- Carries the forearm-roll motor of a robot and steadies the hollow shaft that it drives by belt. Places are left / up from that shaft, in mm.
- Housing: flat rear face; 5 mm round pin at -58 / 4, diamond pin at -58 / 52; M5 threads at -58 / 28 and 68 / -24.
- A rear cover's M5 screws pass through at -62 and 82 / -24 and 77.
- Shaft bearing: 47 mm outside, 7 wide, 3 to 10 mm behind the housing's face. Its outer ring must float.
- Motor: in front, its face level with the housing's; 50 mm pilot, 3 high; four tapped M5 on a 70 mm circle, straight above, below, left and right of its own shaft; 59.8 mm away at 45° up-left. It moves 3 mm in and 2 out for the belt. Belt pull about 90 N.
- One M25 x 1.5 socket and one M14 x 1 union mount here.
- 300 a year.

The belt only runs true if shaft and motor sit on one piece, so I mill both seats into a single 6061 plate, 168 x 125 mm.

Twelve millimetres of thickness holds the whole bearing seat with a lip behind it. The bore is 47.01 mm, so the outer ring slides, and it stops 0.3 mm short of the lip, so the bearing never pushes the shaft endways. The same thickness gives the socket and the union full threads.

The motor's pilot and screws go through slots at 45°, 5 mm long between centres. The belt slips on with the motor slid in, then the motor is drawn out. Its screws are reached from the rear. Between the pilot's slot and the bearing's seat 8 mm of metal remain.

Two reamed holes fit the housing's pins. Two sunk M5 screws hold the plate while the rear cover is off. The socket and union sit to the right, away from the belt.

The part in CadQuery (millimetres):

```python
"""Elbow motor plate.

x points forward, y to the left, z up. The origin lies on the elbow's axis (axis 3); the hollow shaft turns about axis 4, at y = 0, z = 120. The housing's rear face is at x = -8.
"""

import math
import cadquery as cq

OFFSET = 120  # axis 3 to axis 4
CLEARANCE = {3: 3.4, 4: 4.5, 5: 5.5, 6: 6.6, 8: 9, 10: 11, 12: 13.5, 16: 18}
COUNTERBORE = {3: 6, 4: 8, 5: 10, 6: 11, 8: 15, 10: 18}
LEAD_IN = 0.5  # chamfer at every seat and spigot
SLIDE = 0.01  # play of a bearing ring that slides
FLOAT = 0.3  # a steadying bearing's outer ring slides, and stands this far off a shoulder: the reducer's own bearing locates the shaft


def polar(r, angle, centre=(0, 0)):
    return (centre[0] + r * math.cos(math.radians(angle)), centre[1] + r * math.sin(math.radians(angle)))


def ring(pcd, count, first=0, centre=(0, 0)):
    return [polar(pcd / 2, first + 360 * k / count, centre) for k in range(count)]


def corners(du, dv, centre=(0, 0)):
    return [(centre[0] + a * du / 2, centre[1] + b * dv / 2) for a, b in ((1, 1), (-1, 1), (-1, -1), (1, -1))]


MOTOR4_PILOT, MOTOR4_PCD = 50, 70
BEARINGS = {"6812": (60, 78, 10, 104), "6807": (35, 47, 7, 29), "6705": (25, 32, 4, 7), "6900": (10, 22, 6, 10)}  # bore, outside, width, grams


def belt_centres(first, second, length):
    """Centre distance of an endless HTD 5M belt round two pulleys with so many teeth."""
    straight = length - (first + second) * BELT_PITCH / 2
    return (straight + math.sqrt(straight ** 2 - 8 * ((first - second) * BELT_PITCH / (2 * math.pi)) ** 2)) / 4


BELT_PITCH = 5
BELT_TAKE_UP = 2  # a motor slides out so far to tension its belt
MOTOR_PULLEY = 22  # teeth
TUBE_PULLEY = 28


def slide(slack):
    """Length and middle of the slots in which a motor slides: in by slack to take its belt, and out to tension it."""
    return slack + BELT_TAKE_UP, (BELT_TAKE_UP - slack) / 2


AIR_M = 14
ELBOW_REAR = -8
PLATE_T, PLATE_SIZE, PLATE_MID, PLATE_CORNER = 12, (168, 125), (10, 146.5), 10
PLATE_X = ELBOW_REAR - PLATE_T
PLATE_BOLTS, PLATE_BOLTS_SUNK = [(-58, 148), (68, 96)], 5.5
PLATE_DOWEL, PLATE_DOWELS = 5, [(-58, 124), (-58, 172)]
BELT4_CENTRES, BELT4_ANGLE, BELT4_SLIDE = belt_centres(TUBE_PULLEY, MOTOR_PULLEY, 245), 45, slide(3)  # the belt slips over the tube's pulley, which has no cheeks
MOTOR4_PLACE = polar(BELT4_CENTRES, BELT4_ANGLE, (0, OFFSET))
MOTOR4_SLOTS = polar(BELT4_SLIDE[1], BELT4_ANGLE, MOTOR4_PLACE)  # middle of the slots in which the fourth motor slides
TUBE_BEARING_X = PLATE_X + 2
TUBE_BEARING_D = BEARINGS["6807"][1] + SLIDE
TUBE_BORE = 43
WRIST_SOCKET_AT, AIR_PLATE = (-20, 170), (-30, 140)
WRIST_SOCKET = 25
REAR_BOLTS = corners(144, 101, PLATE_MID)

# profile of (x, r) about axis 4
tube_bearing_seat = (
    cq.Workplane("XY", origin=(0, 0, OFFSET))
    .polyline([
        (ELBOW_REAR, 0),
        (ELBOW_REAR, TUBE_BEARING_D / 2 + LEAD_IN),
        (ELBOW_REAR - LEAD_IN, TUBE_BEARING_D / 2),
        (TUBE_BEARING_X - FLOAT, TUBE_BEARING_D / 2),
        (TUBE_BEARING_X - FLOAT, TUBE_BORE / 2),
        (PLATE_X, TUBE_BORE / 2),
        (PLATE_X, 0),
    ])
    .close()
    .revolve(360, (0, 0, 0), (1, 0, 0))
)

plate = (
    cq.Workplane("YZ", origin=(PLATE_X, 0, 0))
    .pushPoints([PLATE_MID])
    .rect(*PLATE_SIZE)
    .extrude(PLATE_T)
    .edges("|X")
    .fillet(PLATE_CORNER)
    # where the fourth motor slides to tension its belt
    .pushPoints([MOTOR4_SLOTS])
    .slot2D(BELT4_SLIDE[0] + MOTOR4_PILOT + 0.2, MOTOR4_PILOT + 0.2, BELT4_ANGLE)
    .cutBlind(PLATE_T)
    .pushPoints(ring(MOTOR4_PCD, 4, BELT4_ANGLE + 45, MOTOR4_SLOTS))
    .slot2D(BELT4_SLIDE[0] + CLEARANCE[5], CLEARANCE[5], BELT4_ANGLE)
    .cutBlind(PLATE_T)
    # screws and dowels
    .pushPoints(PLATE_BOLTS + REAR_BOLTS)
    .circle(CLEARANCE[5] / 2)
    .cutBlind(PLATE_T)
    .pushPoints(PLATE_BOLTS)
    .circle(COUNTERBORE[5] / 2)
    .cutBlind(PLATE_BOLTS_SUNK)
    .pushPoints(PLATE_DOWELS)
    .circle(PLATE_DOWEL / 2)
    .cutBlind(PLATE_T)
    # fittings
    .pushPoints([WRIST_SOCKET_AT])
    .circle(WRIST_SOCKET / 2)
    .cutBlind(PLATE_T)
    .pushPoints([AIR_PLATE])
    .circle(AIR_M / 2)
    .cutBlind(PLATE_T)
    .cut(tube_bearing_seat)
)

result = plate
```
